Each leg of a small running robot ends in an upright pin of 0.6 mm spring wire. Design the bearing that it turns and slides in.

It is soldered into a brass plate 0.8 mm thick, in a 2.05 mm hole. The plate's underside is 6.0 mm above the floor. At mid-travel the pin's lower end is 3.2 mm above the floor, and it is straight up to 10.5 mm, where it bends outward. It slides 1.2 mm up and down from there and turns about 21° each way, ten times a second. Full steering adds up to 0.5 mm and 5°. The body can sink 1.5 mm on its legs.

The foot stands far outside the hip, so it tips the pin with 6 N mm when standing and about 12 in a run. In a run the drive pushes the leg sideways with up to 4.5 N, 12.1 mm above the floor at mid-travel. If a foot catches, the stalled motor pushes with 11.7 N, until it is switched off after 0.2 s. Grease is allowed. Yearly need: 120.

The tipping load settles the length: a short bush would be pressed hard at its edges. I use the height between the pin's end and its bend, and make the bush 5.0 mm long, from 3.2 to 8.2 mm above the floor. The drive gives 4.5 × 6.4 = 29 N mm about its middle, or 31 with the foot's 12 across it. That presses the edges with about 14 MPa, which greased phosphor bronze can take. The bend comes down to 9.3 mm, or 8.8 at full steering, so at least 0.6 mm stays free above the bush.

A lifted pin is held by less. Its end rises to 4.4 mm, or 4.9 at full steering, which leaves 3.8 or 3.3 mm in the bush. If the foot catches there, the stalled motor gives 11.7 × 7.25 = 85 N mm about the middle of those 3.3 mm, and presses the edges with about 84 MPa. Hard-drawn phosphor bronze yields only above 300 MPa, so the bush bears it. The pin does not: 11.7 N at 5.6 mm above the bush bend the 0.6 mm wire with about 3100 MPa, and its strength is some 2200. No bush cures that. Before the robot runs, its motor's current must be limited so that the push stays under 6 N. That tames only the stalled motor: in a run, the spinning rotor's swing can still push a caught foot harder. So a foot must also be caught at full speed on a first robot. If the pin stays bent, it needs a steel tube of 1.0 mm outside diameter soldered round it, and the bush a bore of 1.03 mm.

The bore is reamed 0.63 mm. With 0.03 mm of play over 5 mm, the pin leans by only a third of a degree, and by half a degree where only 3.3 mm holds it.

Outside, a 2.0 mm shank passes through the plate with a thin gap for solder. A 2.8 mm head, 1.4 mm high, rests on top and sets the height. The piece is turned from bar.

The part in CadQuery (millimetres):

```python
"""Hip bush. The leg's pin turns and slides in it. Greased. z = 0 is its lower end, 3.2 mm above the floor."""

import cadquery as cq

WIRE_D = 1.0  # the rails that the brass plate lies on
FINE_PLAY = 0.03
EDGE = 0.1
LEG_D = 0.6  # the leg's spring wire
HIP_LOW, HIP_TOP, HIP_BUSH_D, HIP_HEAD_D = 3.2, 8.2, 2.0, 2.8
HIP_BORE = LEG_D + FINE_PLAY  # reamed
PLATE_T = 0.8
RAIL_Z = 5.5
PLATE_Z = RAIL_Z + WIRE_D / 2

result = (
    cq.Workplane("XY")
    .circle(HIP_BUSH_D / 2)
    .extrude(PLATE_Z + PLATE_T - HIP_LOW)
    .faces(">Z")
    .workplane()
    .circle(HIP_HEAD_D / 2)
    .extrude(HIP_TOP - PLATE_Z - PLATE_T)
    .faces("<Z or >Z")
    .edges()
    .chamfer(EDGE)
    .faces(">Z")
    .workplane()
    .hole(HIP_BORE)
)
```
